The foot of a hand-pumped jack holds its other parts and joins their oil spaces, at up to 65 bar. From the ram's axis (x forward, y sideways, z up from the underside), it takes a cylinder threaded M32 x 1.5 with a 50 mm reservoir shell around it, a pump body threaded M20 x 1.5 at y -42, and an 8 mm link pin at x 27.5, y -42, z 23, whose 11 mm fork pulls up with as much as 3,600 N, when a hand presses the handle with 196 N at the end of the pump's stroke; two M6 bolts come from below at (-24, -30) and (32, 19). It also houses suction, delivery, release and overload valves with 5 mm balls, the last two adjusted by M8 screws from the rear, the overload one under an M10 cover; 200 kg on the 25 mm bore may sink at 0.15 m/s at most, and 2,000 are needed a year.

Bosses, lug and valve block belong in one pressure-tight body, so I sand cast it in iron with 1.5° of draft and drill the passages. A 7 mm foot carries bosses 38 mm high for cylinder and pump.

Two 4 mm galleries, 7 mm above the underside, start from one side face. One feeds the suction valve and the other the delivery valve. A ball under an M6 screw plugs each mouth.

The release and overload valves start only 8 mm apart, so they splay by 15° each, or their threads would run into each other. They also rise by 18°; lying level, the 18 mm recess for the overload cover would break through the underside. The overload valve sits on the pump's side of the delivery valve and can't let the load down.

A 1 mm throttle leads to the release valve. At 42 bar it passes about 54 cm³/s, which is 0.11 m/s on the bore.

The lug, 10 mm wide at its foot, fits the 11 mm fork. Beside the pin's hole it keeps 7 x 8.8 mm of iron, which 3,600 N pulls at 58 MPa, under a third of the strength of a 200 MPa iron.

The part in CadQuery (millimetres):

```python
"""Jack base."""

import cadquery as cq
from math import cos, hypot, radians, sin, sqrt, tan

PUMP_Y = -42
BASE_BACK, BASE_FRONT, BASE_W, BASE_T, BASE_R, BASE_H, DRAFT = 54, 40, 72, 7, 6, 38, 1.5
BOSS_D, PUMP_BOSS_D, VALVE_BOSS_W, VALVE_BOSS_H, PORT_BOSS_W, PORT_BOSS_H, PORT_Y = 58, 30, 24, 32, 22, 14, -60
LUG_T, LUG_R, LUG_WEB_H = 10, 7.5, 13
RIB_T, RIB_END, RIB_SLOPE = 4, 41, 28  # along the flanks of the valves' block
BASE_OUTLINE = [(-BASE_BACK, -BASE_W / 2), (-22, -BASE_W / 2), (-15, PORT_Y + 0.5), (15, PORT_Y + 0.5), (BASE_FRONT, -47),
                (BASE_FRONT, BASE_W / 2), (-BASE_BACK, BASE_W / 2)]
JACK_BOLTS, HANG_HOLE, HANG_D = [(-24, -30), (32, 19)], (-44, -31.5), 4
SHELL_SEAT_D, SHELL_SEAT, FLOOR, TAP_END = 50.4, 34, 22, 24.3  # seats of shell, cylinder and pump
FINE = 1.5  # pitch of the cylinder's and the pump's threads
POCKET_D = 6.5
POCKET_DEEP = 5
PORT_D = 3
GALLERY_X, GALLERY_Z, GALLERY_D, SUCTION_Y, DELIVERY_Y = 4, 7, 4, -19.2, -7
INTAKE_D = 5.5  # from the reservoir down to the suction gallery; takes the brush that deburrs their crossing
VALVE_ANGLE, VALVE_RISE, VALVE_Y, VALVE_FACE = 15, 18, 4, 42  # both valves splay and rise from the level of the galleries
VALVE_OUT = VALVE_FACE + 1  # clear of the cast face
VALVE_RETURN, RETURN_D, VALVE_TAP, CHAMBER_D = 15, 3.5, 18.5, 6.8  # along a valve from its inner end
RELEASE_SEAT, GLAND_D, GLAND_FROM, GLAND_MOUTH = 8, 10, 29.5, 12  # a 60 degree cone leads the seal in
THROTTLE_AT, THROTTLE_D, THROTTLE_Z = 2.5, 1, 13
RELIEF_SEAT = 7.5
COVER_TAP = 30
COVER_DRILL = 28.4
COVER_RECESS_D = 18
COVER_SEAT = 38
POINT = tan(radians(31))  # a drill's cone: its height for each mm of radius
GLAND_CONE = GLAND_MOUTH / 2 / tan(radians(30))  # from the face to the cone's point
CYL_D = 32
PUMP_D = 20
PIVOT_HOLE = 8
LEVER = 27.5
LINK_Z = 23


def at(x, y, z=0):
    return cq.Location((x, y, z))


def rod(d, z0, z1, place=at(0, 0)):
    tool = cq.Workplane("XY", origin=(0, 0, min(z0, z1))).circle(d / 2).extrude(abs(z1 - z0))
    return tool.val().moved(place)


def drill(d, z0, z1, place=at(0, 0)):
    """A hole down from z0 to z1 that ends in the drill's point."""
    tool = (
        cq.Workplane("XZ")
        .polyline([(0, z0), (0, z1 - d / 2 * POINT), (d / 2, z1), (d / 2, z0)])
        .close()
        .revolve(360, (0, 0, 0), (0, 1, 0))
    )
    return tool.val().moved(place)


def beyond(place):
    """All that lies above the plane of a place."""
    return cq.Workplane("XY").box(200, 200, 200, centered=(True, True, False)).val().moved(place)


def arch(plane, r, drop):
    """A round top on flanks that lean in by the draft."""
    lean = radians(DRAFT)
    top, foot = (r * cos(lean), r * sin(lean)), r / cos(lean) + drop * tan(lean)
    return (
        plane.moveTo(-top[0], top[1])
        .lineTo(-foot, -drop)
        .lineTo(foot, -drop)
        .lineTo(*top)
        .threePointArc((0, r), (-top[0], top[1]))
        .close()
    )


def valve_plan(side):
    """Under a valve's inner end, with -x out along the valve; side 1 is the release, -1 the overload valve."""
    return cq.Location((-GALLERY_X, side * VALVE_Y, 0), (0, 0, 1), -side * VALVE_ANGLE)


def valve_place(side):
    """z runs out along the valve."""
    return valve_plan(side) * cq.Location((0, 0, GALLERY_Z), (0, 1, 0), VALVE_RISE - 90)


def valve_xy(side, out, aside):
    return (valve_plan(side) * at(-out, side * aside)).toTuple()[0][:2]


def valve_point(side, distance):
    return (valve_place(side) * at(0, 0, distance)).toTuple()[0]


def chamber_end(seat):
    return seat + (CHAMBER_D - PORT_D) / 2 * POINT


CHECK_VALVES = [(GALLERY_X, PUMP_Y), (-GALLERY_X, DELIVERY_Y)]  # suction under the pump, delivery under the ram
GALLERY_PORTS, INTAKE = CHECK_VALVES + [(-GALLERY_X, PUMP_Y)], (GALLERY_X, SUCTION_Y)
RETURNS, THROTTLE = [valve_point(side, VALVE_RETURN) for side in (1, -1)], valve_point(1, THROTTLE_AT)
GALLERIES = [(GALLERY_X, SUCTION_Y + 1), (-GALLERY_X, -VALVE_Y)]
GALLERY_CORE = 5
GALLERY_DRILL = 10
GALLERY_TAP = 8.4


def jack_casting():
    """The base as cast."""
    # the block of the two valves
    flank = [(0, VALVE_BOSS_W / 2), (BASE_BACK, VALVE_BOSS_W / 2)]
    casting = (
        cq.Workplane("XY")
        .polyline([valve_xy(1, *p) for p in flank] + [valve_xy(-1, *p) for p in flank[::-1]])
        .close()
        .extrude(VALVE_BOSS_H, taper=DRAFT)
        .faces(">Z")
        .edges(">Y or <Y")
        .fillet(VALVE_BOSS_W / 2 - 1)
    )
    for side in (1, -1):
        casting = casting.cut(beyond(valve_place(side) * at(0, 0, VALVE_FACE)))

    # under the cylinder and the pump, with a radius of 4 where the two bosses meet
    r, pump_r, neck_r = BOSS_D / 2, PUMP_BOSS_D / 2, 4
    neck_y = -sqrt((r + neck_r) ** 2 - (pump_r + neck_r) ** 2)
    meet_x, meet_y = (pump_r + neck_r) * r / (r + neck_r), neck_y * r / (r + neck_r)
    bosses = (
        cq.Workplane("XY")
        .moveTo(-pump_r, PUMP_Y)
        .threePointArc((0, PUMP_Y - pump_r), (pump_r, PUMP_Y))
        .lineTo(pump_r, neck_y)
        .tangentArcPoint((meet_x, meet_y), relative=False)
        .threePointArc((0, r), (-meet_x, meet_y))
        .tangentArcPoint((-pump_r, neck_y), relative=False)
        .close()
        .extrude(BASE_H, taper=DRAFT)
    )
    casting = casting.union(bosses)
    casting = (
        casting.edges()  # where the valves' block runs into the cylinder's boss
        .filter(lambda e: e.Center().z > 1 and e.Center().x < -18 and hypot(e.Center().x, e.Center().y) < r)
        .fillet(3)
    )

    outline = cq.Sketch().polygon(BASE_OUTLINE + BASE_OUTLINE[:1]).vertices().fillet(BASE_R)
    foot = cq.Workplane("XY").placeSketch(outline).extrude(BASE_T, taper=DRAFT)
    casting = casting.union(foot)
    foot_top = casting.faces("|Z").faces(">Z[1]").val()
    casting = casting.newObject(foot_top.innerWires()[0].Edges()).fillet(2)

    # the galleries are drilled through this boss
    port_boss = cq.Sketch().rect(PORT_BOSS_W, PORT_BOSS_H).vertices().fillet(2.5)
    casting = casting.union(
        cq.Workplane("XY", origin=(0, PORT_Y + PORT_BOSS_H / 2, 0))
        .placeSketch(port_boss)
        .extrude(PORT_BOSS_H, taper=DRAFT)
    )

    for side in (1, -1):
        rib = (
            cq.Workplane("XY")
            .center(-RIB_END / 2, side * VALVE_BOSS_W / 2)
            .rect(RIB_END, 2 * RIB_T)
            .extrude(VALVE_BOSS_H, taper=DRAFT)
            .cut(beyond(cq.Location((-RIB_END, 0, BASE_T), (0, 1, 0), -RIB_SLOPE)))
        )
        casting = casting.union(cq.Workplane(obj=rib.val().moved(valve_plan(side))))

    # the link's lug
    lean = BASE_H * tan(radians(DRAFT))
    web = (
        cq.Workplane("XZ", origin=(0, PUMP_Y, 0))
        .rect(LEVER, LUG_WEB_H, centered=False)
        .extrude(LUG_T, both=True)
    )
    drafted = (
        cq.Workplane("YZ")
        .polyline([
            (PUMP_Y - LUG_T / 2, 0),
            (PUMP_Y + LUG_T / 2, 0),
            (PUMP_Y + LUG_T / 2 - lean, BASE_H),
            (PUMP_Y - LUG_T / 2 + lean, BASE_H),
        ])
        .close()
        .extrude(BASE_FRONT)
    )
    lug = (
        arch(cq.Workplane("XZ", origin=(LEVER, PUMP_Y, LINK_Z)), LUG_R, LINK_Z)
        .extrude(LUG_T, both=True)
        .union(web)
        .intersect(drafted)
    )
    return casting.union(lug)


base = jack_casting().cut(rod(SHELL_SEAT_D, SHELL_SEAT, BASE_H))
for y, thread in ((0, CYL_D), (PUMP_Y, PUMP_D)):
    base = base.cut(rod(thread - FINE, FLOOR, BASE_H, at(0, y)))
    base = base.cut(rod(thread, TAP_END, BASE_H, at(0, y)))
for x, y in CHECK_VALVES:
    base = base.cut(drill(POCKET_D, FLOOR, FLOOR - POCKET_DEEP, at(x, y)))
for x, y in GALLERY_PORTS:
    base = base.cut(drill(PORT_D, BASE_H, GALLERY_Z, at(x, y)))
base = base.cut(drill(INTAKE_D, BASE_H, GALLERY_Z, at(*INTAKE)))
for point in RETURNS:
    base = base.cut(drill(RETURN_D, BASE_H, 0, at(*point)))
base = base.cut(drill(RETURN_D, FLOOR, THROTTLE_Z, at(*THROTTLE[:2])))
base = base.cut(drill(THROTTLE_D, THROTTLE_Z, THROTTLE[2], at(*THROTTLE[:2])))

for x, end in GALLERIES:
    gallery = cq.Location((x, 0, GALLERY_Z), (1, 0, 0), 90)  # z runs out to the port's face
    base = base.cut(drill(GALLERY_D, -PORT_Y, -end, gallery))
    base = base.cut(drill(GALLERY_CORE, -PORT_Y, -PORT_Y - GALLERY_DRILL, gallery))
    base = base.cut(rod(6, -PORT_Y, -PORT_Y - GALLERY_TAP, gallery))

for side, seat in ((1, RELEASE_SEAT), (-1, RELIEF_SEAT)):
    valve = valve_place(side)
    base = base.cut(drill(PORT_D, VALVE_OUT, 0, valve))
    base = base.cut(drill(CHAMBER_D, VALVE_OUT, chamber_end(seat), valve))
    base = base.cut(rod(8, VALVE_OUT, VALVE_TAP, valve))

release = valve_place(1)
gland_cone = cq.Solid.makeCone(0, GLAND_MOUTH, 2 * GLAND_CONE, cq.Vector(0, 0, VALVE_FACE - GLAND_CONE))
base = base.cut(drill(GLAND_D, VALVE_OUT, GLAND_FROM, release))
base = base.cut(gland_cone.moved(release))

relief = valve_place(-1)
base = base.cut(drill(9, VALVE_OUT, COVER_DRILL, relief))
base = base.cut(rod(10, VALVE_OUT, COVER_TAP, relief))
base = base.cut(rod(COVER_RECESS_D, VALVE_OUT, COVER_SEAT, relief))

base = base.cut(
    cq.Workplane("XZ", origin=(LEVER, PUMP_Y, LINK_Z)).circle(PIVOT_HOLE / 2).extrude(LUG_T, both=True)
)
for x, y in JACK_BOLTS:
    base = base.cut(rod(6, 0, BASE_T, at(x, y)))
base = base.cut(rod(HANG_D, 0, BASE_T, at(*HANG_HOLE)))

result = base
```
